On the table of a boring machine, boards are laid against a fence that can be turned for angled ends. Please design this swivelling fence; we make 300 a year.

Datum: the pivot axis, at the table's top. The fence slides on a bar let in flush with the table. From the bar stands a 6 mm pin, 11 high, on the pivot axis. A lock handle with an M8 stud screws into the bar 63 mm behind the pivot. The stud reaches 20 mm below its two 24 mm washers, and 8 mm of it must be in the bar. The swing is 60° each way.

A glued scale, 0.76 thick, covers radius 74.5 to 85 over 128°, centred on the handle. A guard above is set as low as 44.8 mm over the table.

Boards are 18 to 50 thick. A hand may press one sideways with 150 N, 80 mm from the pivot. The part is handled all day in dry dust.

A tall fence, a flat quadrant and an arc slot in one light piece point to a casting. Sand-cast A356 needs only a pattern, which suits 300 a year. The sole, the fence's face, the slot and its rim are milled; the rest is painted.

The fence is 44 mm high, just under the guard, and 23 mm thick. It narrows to 120 mm at the top, where it has two notches.

The quadrant has a radius of 87 mm and a 9.5 mm web, which seats the scale. Round the slot a 14 mm rim rises to 12 mm: with the stud's 20 mm, exactly 8 mm is left for the bar. The slot is 9 mm wide at radius 63, and its ends stop the stud at 60°.

The hand's push makes 12 N·m, so the handle must hold 190 N by friction at that radius. The pivot bore is 6.03 mm and 14 mm deep, which clears the pin's end. The quadrant has no lugs for stop screws at square and 45° each way. Outside its rim, at radius 93 mm, such screws would meet nothing, for the bar ends 87 mm behind the pivot. The angle is set by the scale, or with a try square, and the handle holds it.

The part in CadQuery (millimetres):

```python
"""Gauge head."""

from math import radians, tan
import cadquery as cq

UP = (0, 0, 1)
ORIGIN, BOTH = (0, 0, 0), (-1, 1)
CLEAR = {4: 4.5, 5: 5.5, 6: 6.6, 8: 9, 10: 11, 14: 14.5}
PIN_PLAY = 0.03
DRAFT = 2
DRILL_POINT = 0.3
OUTER_DRAFT = 1
CAST_R = 3
ROOT_R = 2
STOCK = 2.5
GAUGE_R = 87
GAUGE_T = 12
GAUGE_SLOT_R = 63
GAUGE_SWING = 60
FENCE_T, FENCE_H, FENCE_TOP_W, FENCE_NOTCH_X, FENCE_NOTCH = 23, 44, 120, 48, (7, 11)
GAUGE_PIN_D, GAUGE_PIN_DEPTH = 6, 14
GAUGE_WEB_T = 9.5
GAUGE_RIM_W = 14


def turn(profile, angle=360):
    """Revolves corners (radius, z) about z."""
    return cq.Workplane("XZ").polyline(profile).close().revolve(angle, (0, 0, 0), (0, 1, 0))


def gauge_slot(z, height, width, taper=0):
    """A round-ended arc about the pin, narrowing upwards by the taper."""
    low, high, top = width / 2, width / 2 - height * tan(radians(taper)), z + height
    swing = 2 * GAUGE_SWING - 1
    arc = turn([(GAUGE_SLOT_R - low, z), (GAUGE_SLOT_R + low, z), (GAUGE_SLOT_R + high, top), (GAUGE_SLOT_R - high, top)], swing)
    end = turn([(0, z), (low, z), (high, top), (0, top)], 180)
    return (
        arc
        .union(end.translate((GAUGE_SLOT_R, 0, 0)).rotate(ORIGIN, UP, swing))
        .union(end.rotate(ORIGIN, UP, 180).translate((GAUGE_SLOT_R, 0, 0)))
        .rotate(ORIGIN, UP, 270.5 - GAUGE_SWING)
    )


# Fence, with its rear face drafted
face, rear, (notch_w, notch_h) = FENCE_T / 2, -FENCE_T / 2, FENCE_NOTCH
fence_top = FENCE_H + 1
section = (
    cq.Workplane("YZ", origin=(-GAUGE_R - 10, 0, 0))
    .polyline([
        (rear, -STOCK),
        (face, -STOCK),
        (face, fence_top),
        (rear + (fence_top + STOCK) * tan(radians(OUTER_DRAFT)), fence_top),
    ])
    .close()
    .extrude(2 * GAUGE_R + 20)
)
fence = (
    cq.Workplane("XZ", origin=(0, face + STOCK, 0))
    .polyline([
        (GAUGE_R + 2, -STOCK),
        (GAUGE_R + 2, GAUGE_T + 3),
        (FENCE_TOP_W / 2, FENCE_H),
        (-FENCE_TOP_W / 2, FENCE_H),
        (-GAUGE_R - 2, GAUGE_T + 3),
        (-GAUGE_R - 2, -STOCK),
    ])
    .close()
    .extrude(FENCE_T + 2 * STOCK)
    .edges("|Y and >Z").fillet(4)
    .intersect(section)
)
fence = fence.edges(cq.selectors.NearestToPointSelector((0, rear, FENCE_H))).fillet(CAST_R)

notch = (
    cq.Workplane("XZ", origin=(0, FENCE_T, 0))
    .polyline([
        (notch_w / 2, FENCE_H - notch_h),
        (notch_w / 2 + 0.5, FENCE_H + 1),
        (-notch_w / 2 - 0.5, FENCE_H + 1),
        (-notch_w / 2, FENCE_H - notch_h),
    ])
    .close()
    .extrude(2 * FENCE_T)
    .edges("|Y and <Z").fillet(CAST_R)
)
for s in BOTH:
    fence = fence.cut(notch.translate((s * FENCE_NOTCH_X, 0, 0)))

# Quadrant, with a raised rim round the slot
web = cq.Workplane("XY", origin=(0, -(GAUGE_R + 2) / 2, -STOCK)).box(
    2 * GAUGE_R + 4, GAUGE_R + 2, GAUGE_WEB_T + STOCK, centered=(True, True, False)
)
head = fence.union(web)
head = head.edges(cq.selectors.NearestToPointSelector((0, rear, GAUGE_WEB_T))).fillet(CAST_R)
head = head.intersect(turn([(0, -STOCK), (GAUGE_R + 0.5, -STOCK), (GAUGE_R - 1, FENCE_H + 1), (0, FENCE_H + 1)]))

head = head.union(gauge_slot(GAUGE_WEB_T, GAUGE_T - GAUGE_WEB_T, GAUGE_RIM_W, DRAFT))
head = (
    head.edges("%CIRCLE")
    .filter(lambda e: abs(e.Center().z - GAUGE_WEB_T) < 1e-3 and e.radius() < GAUGE_SLOT_R + GAUGE_RIM_W)
    .fillet(ROOT_R)
)

# Machined underside, slot and pin hole
head = head.cut(cq.Workplane("XY").rect(4 * GAUGE_R, 4 * GAUGE_R).extrude(-2 * STOCK))
head = head.cut(gauge_slot(-1, GAUGE_T + 2, CLEAR[8]))

pin_r, drill_d = (GAUGE_PIN_D + PIN_PLAY) / 2, GAUGE_PIN_D - 0.2
head = head.cut(turn([
    (0, 0),
    (pin_r, 0),
    (pin_r, GAUGE_PIN_DEPTH),
    (drill_d / 2, GAUGE_PIN_DEPTH),
    (drill_d / 2, GAUGE_PIN_DEPTH + 1),
    (0, GAUGE_PIN_DEPTH + 1 + DRILL_POINT * drill_d),
]))

result = head
```
